Rear end of a servo motor: it holds the rear bearing and carries the encoder and its cap. Sizes in mm, from the joint with the housing, z to the rear.
- Housing: 100 square, with a channel in each corner for the driver of the mounting screws, bore 92, four M4 on a 106 circle from 60°.
- Bearing 47 x 14, z -2 to 12, free to slide, 185 N radial. A wave washer behind it works at 2.2 high with 75 N. An O-ring 46.5 x 1.5 at z 5 stops the outer ring from creeping.
- A 14 mm hub on the shaft passes through.
- Winding: three phase leads, 2 mm thick, loop back as far as z 4, between 58° and 120° and 28 to 43 mm from the axis.
- Encoder sleeve, 45 across, seated at z 18.5; three M3 on a 34 circle from 90°.
- Cap: sealing land 56.2 to 61.4 across at z 10.5, four M3 on a 71 circle at 45°.
- Both joints IP67, up to 110 °C. 10,000 a year.

Everything here is concentric, so I make one die casting in A380 and turn its seats. A spigot of 91.96 mm, 3.5 mm long, centres it in the housing. The 8 mm plate follows the housing's outline, channels included, so a driver still has a way past.

The bearing hub is 55.4 mm across, which leaves 4.2 mm round the 47 mm seat. Inside the hollow its draft thins that to 3.7 mm at the mouth, and 2.8 mm is left behind the creep ring's groove; 185 N on 47 x 14 mm is only 0.3 N/mm², so that is enough. The seat's floor lies at z 14.2: the bearing's end at 12 plus the washer's 2.2. A groove in the seat takes the creep ring. The same hub runs on to z 20, where it guides the cap outside and centres the encoder sleeve inside.

Between spigot and hub the casting is hollow up to z 5, to keep its walls even and to clear the phase leads by 1 mm. Four ribs 4 mm thick cross the hollow, each with an 8 mm boss, so the cap's screw holes end in metal and can't leak. O-rings lie in face grooves, 1.15 mm deep for a 1.5 mm cord, so both joints close metal to metal or metal to cap.

The part in FreeCAD (millimetres):

```python
"""Rear shield. z = 0 is the joint with the housing.

Names that end in _AT are distances from the motor's mounting face, which lies HOUSING_L ahead of that joint.
"""

import math
import FreeCAD as App
import Part
from FreeCAD import Vector

FRAME = 100
HOUSING_L = 137
FLAT_W = 60  # side faces, between the corner channels
CHANNEL_FLOOR_R = 50
CHANNEL_ROOT = 31.2  # where a channel's wall meets its floor
CHANNEL_EDGE = 0.8
CHANNEL_BLEND = 2.3
CAST_DRAFT = 3
LEAD_IN = 0.5
SEAT_CORNER = 0.25
REAR_BEARING = (20, 47, 14, 28.6)  # 6204
REAR_BEARING_AT = 135
WAVE_AT = REAR_BEARING_AT + REAR_BEARING[2]
WAVE = (39.2, 46.6, 0.5, 2.2)  # bore, outside, sheet, working height; FREE 3.8, 75 N
CREEP_RING = 46.5  # O-ring that keeps the floating outer ring from creeping in its warm seat
CREEP_RING_AT = REAR_BEARING_AT + REAR_BEARING[2] / 2
SHIELD_T = 8
SHIELD_DRAFT = 1
SHIELD_EDGE = 0.4
SHIELD_BOSS_D = 81
SHIELD_BOSS_H = 2.5
SHIELD_BOSS_EDGE = 0.3
SHIELD_SCREW_CIRCLE = 106
SHIELD_SCREW_ANGLE = 60
SPIGOT_H = 3.5
SPIGOT_PLAY = 0.04  # 0.007 to 0.05 with its tolerances
SHIELD_POCKET_D = 87
SHIELD_POCKET_H = 5
SHIELD_HUB_D = 55.4  # pilot for the cap
SHIELD_HUB_MOUTH = 2.5
SHIELD_END_AT = 157
SHIELD_BORE = 24
CAP_BOSS_D = 8
RIB_T = 4
CAP_THREAD = 7
RING_CORD = 1.5  # all O-rings
RING_GROOVE = (2, 1.15)  # width and depth
SHIELD_RING = 93
CAP_RING = 57
CAP_AT = HOUSING_L + SHIELD_T + SHIELD_BOSS_H
CAP_SCREW_CIRCLE = 71
STATOR_D = 92
SLEEVE_D = 45
SLEEVE_SUNK = 1.5
ENCODER_SCREW_CIRCLE = 34
M4_CLEAR = 4.5


def slope(degrees):
    return math.tan(math.radians(degrees))


def turned(point, degrees):
    c, s = math.cos(math.radians(degrees)), math.sin(math.radians(degrees))
    return (point[0] * c - point[1] * s, point[0] * s + point[1] * c, *point[2:])


def on_circle(diameter, count, first):
    return [turned((diameter / 2, 0), first + 360 * k / count) for k in range(count)]


SHIELD_SCREWS = on_circle(SHIELD_SCREW_CIRCLE, 4, SHIELD_SCREW_ANGLE)
CAP_SCREWS = on_circle(CAP_SCREW_CIRCLE, 4, 45)
ENCODER_SCREWS = on_circle(ENCODER_SCREW_CIRCLE, 3, 90)


def segment(a, b):
    return Part.LineSegment(a, b).toShape()


def arc(a, b, c):
    return Part.Arc(a, b, c).toShape()


def outline(corners):
    """A face in the XZ plane through corners (x, z) or (x, z, radius)."""
    points = [Vector(c[0], 0, c[1]) for c in corners]
    stops = []
    for i, corner in enumerate(corners):
        p = points[i]
        if len(corner) == 2:
            stops.append([p])
            continue
        radius = corner[2]
        back = (points[i - 1] - p).normalize()
        ahead = (points[(i + 1) % len(points)] - p).normalize()
        half = back.getAngle(ahead) / 2
        inward = (back + ahead).normalize()
        reach = radius / math.tan(half)
        stops.append([p + back * reach, p + inward * (radius / math.sin(half) - radius), p + ahead * reach])
    edges = []
    for stop, following in zip(stops, stops[1:] + stops[:1]):
        if len(stop) == 3:
            edges.append(arc(*stop))
        edges.append(segment(stop[-1], following[0]))
    return Part.Face(Part.Wire(edges))


def revolved(corners):
    return outline(corners).revolve(Vector(0, 0, 0), Vector(0, 0, 1), 360)


def shield_plate(inset, z):
    """Edges of the square with its four corner channels, drawn in by inset, at height z."""
    edge = Vector(FLAT_W / 2, FRAME / 2 - CHANNEL_EDGE, 0)
    root = Vector(CHANNEL_ROOT, math.sqrt(CHANNEL_FLOOR_R**2 - CHANNEL_ROOT**2), 0)
    along = (root - edge).normalize()
    normal = Vector(-along.y, along.x, 0)  # from the wall into the channel
    wall = edge.dot(normal) - inset
    floor = CHANNEL_FLOOR_R - inset
    blend = CHANNEL_BLEND + inset
    centre = normal * (wall + blend) - along * math.sqrt((floor + blend)**2 - (wall + blend)**2)
    outward = centre * (1 / centre.Length)

    # the small chamfer between side face and wall lies on x + y = total
    total = edge.x + edge.y - inset * math.sqrt(2)
    side = FRAME / 2 - inset
    x = (wall - normal.y * total) / (normal.x - normal.y)
    half = [Vector(total - side, side, 0), Vector(x, total - x, 0), centre - normal * blend,
            centre - (normal + outward).normalize() * blend, outward * floor]
    middle = Vector(floor / math.sqrt(2), floor / math.sqrt(2), 0)
    points = half + [middle] + [Vector(p.y, p.x, 0) for p in reversed(half)]

    edges = []
    for k in range(4):
        p = [Vector(*turned((q.x, q.y, z), -90 * k)) for q in points]
        following = Vector(*turned((points[0].x, points[0].y, z), -90 * (k + 1)))
        edges += [segment(p[0], p[1]), segment(p[1], p[2]), arc(p[2], p[3], p[4]), arc(p[4], p[5], p[6]),
                  arc(p[6], p[7], p[8]), segment(p[8], p[9]), segment(p[9], p[10]), segment(p[10], following)]
    return edges


def shield_slab():
    bottom = shield_plate(0, 0)
    top = shield_plate(SHIELD_T * slope(SHIELD_DRAFT), SHIELD_T)
    faces = [Part.Face(Part.Wire(bottom)), Part.Face(Part.Wire(top))]
    for low, high in zip(bottom, top):
        a, b = [v.Point for v in low.Vertexes]
        c, d = [v.Point for v in high.Vertexes]
        if isinstance(low.Curve, Part.Circle):
            angle = math.degrees(low.LastParameter - low.FirstParameter)
            faces.append(segment(a, c).revolve(low.Curve.Center, low.Curve.Axis, angle))
        else:
            faces.append(Part.Face(Part.makePolygon([a, b, d, c, a])))
    slab = Part.makeSolid(Part.Shell(faces))
    return slab.makeFillet(SHIELD_EDGE, [e for e in slab.Edges if e.CenterOfMass.z > SHIELD_T - 0.01])


def shield_pocket():
    """Cast room between spigot and bearing hub."""
    hub, lean = SHIELD_HUB_D / 2 - LEAD_IN, slope(CAST_DRAFT)
    return [(hub, -SHIELD_HUB_MOUTH), (hub + (SHIELD_HUB_MOUTH + SHIELD_POCKET_H) * lean, SHIELD_POCKET_H, 1.5),
            (SHIELD_POCKET_D / 2 - (SPIGOT_H + SHIELD_POCKET_H) * lean, SHIELD_POCKET_H, 1.5), (SHIELD_POCKET_D / 2, -SPIGOT_H)]


def shield_bore():
    r, floor = REAR_BEARING[1] / 2, WAVE_AT + WAVE[3] - HOUSING_L
    return [(r + LEAD_IN, -SHIELD_HUB_MOUTH), (r, LEAD_IN - SHIELD_HUB_MOUTH), (r, floor, SEAT_CORNER), (SHIELD_BORE / 2, floor)]


def shield_register():
    """Seat of the encoder sleeve."""
    r, end = SLEEVE_D / 2, SHIELD_END_AT - HOUSING_L
    return [(r + 0.3, end), (r, end - 0.3), (r, end - SLEEVE_SUNK, SEAT_CORNER), (SHIELD_BORE / 2, end - SLEEVE_SUNK)]


def shield_boss():
    r = SHIELD_BOSS_D / 2
    return [(r + SHIELD_BOSS_H + 0.3, SHIELD_T), (r + 0.15, SHIELD_T, SHIELD_BOSS_H - 0.2), (r, SHIELD_T + SHIELD_BOSS_H)]


def cap_seat_edge():
    """The chamfer round the cap's seat, from the seat outward."""
    r, seat = SHIELD_BOSS_D / 2, SHIELD_T + SHIELD_BOSS_H
    return [(r - SHIELD_BOSS_EDGE, seat), (r + SHIELD_BOSS_EDGE, seat - 2 * SHIELD_BOSS_EDGE)]


def shield_ribs():
    """Four ribs, each with a boss for a cap screw."""
    height = SHIELD_POCKET_H + 1
    lean = height * slope(CAST_DRAFT)
    length = SHIELD_POCKET_D / 2 - REAR_BEARING[1] / 2 - 1
    middle = CAP_SCREW_CIRCLE / 2
    sections = []
    for inset, z in ((lean, 0), (0, height)):
        x, y = length / 2 - inset, RIB_T / 2 - inset
        sections.append(Part.makePolygon([Vector(middle - x, -y, z), Vector(middle + x, -y, z), Vector(middle + x, y, z),
                                          Vector(middle - x, y, z), Vector(middle - x, -y, z)]))
    web = Part.makeLoft(sections, True, True)
    r = CAP_BOSS_D / 2 + 0.3
    boss = Part.makeCone(r - lean, r, height, Vector(middle, 0, 0))
    rib = web.fuse(boss)
    return [rib.rotated(Vector(0, 0, 0), Vector(0, 0, 1), 45 + 90 * k) for k in range(4)]


spigot, hub, seat, end = (STATOR_D - SPIGOT_PLAY) / 2, SHIELD_HUB_D / 2, CAP_AT - HOUSING_L, SHIELD_END_AT - HOUSING_L
rounds = [(0, -SPIGOT_H), (spigot - LEAD_IN, -SPIGOT_H), (spigot, LEAD_IN - SPIGOT_H), (spigot, SHIELD_T), *shield_boss(),
          (hub, seat), (hub, end - LEAD_IN), (hub - LEAD_IN, end), (0, end)]
shield = shield_slab().fuse(revolved(rounds)).removeSplitter()
shield = shield.cut(revolved([*cap_seat_edge(), (cap_seat_edge()[1][0], seat)]))
hollow = [(0, -SPIGOT_H), (0, end), *shield_register(), *shield_bore()[::-1], *shield_pocket()]
shield = shield.cut(revolved(hollow))
shield = shield.multiFuse(shield_ribs()).removeSplitter()

creep_z = CREEP_RING_AT - HOUSING_L - RING_GROOVE[0] / 2
shield = shield.cut(Part.makeCylinder(CREEP_RING / 2 + RING_CORD, RING_GROOVE[0], Vector(0, 0, creep_z)))
for ring, z in ((SHIELD_RING, 0), (CAP_RING, seat - RING_GROOVE[1])):
    outer = Part.makeCylinder((ring + RING_CORD + RING_GROOVE[0]) / 2, RING_GROOVE[1], Vector(0, 0, z))
    inner = Part.makeCylinder((ring + RING_CORD - RING_GROOVE[0]) / 2, RING_GROOVE[1], Vector(0, 0, z))
    shield = shield.cut(outer.cut(inner))
for x, y in SHIELD_SCREWS:
    shield = shield.cut(Part.makeCylinder(M4_CLEAR / 2, SHIELD_T, Vector(x, y, 0)))
for x, y in CAP_SCREWS:
    shield = shield.cut(Part.makeCylinder(3 / 2, CAP_THREAD, Vector(x, y, seat - CAP_THREAD)))
    shield = shield.cut(Part.makeCylinder(2.5 / 2, CAP_THREAD + 1.3, Vector(x, y, seat - CAP_THREAD - 1.3)))
for x, y in ENCODER_SCREWS:
    shield = shield.cut(Part.makeCylinder(3 / 2, end, Vector(x, y, 0)))

result = shield.removeSplitter()
Part.show(result)
```
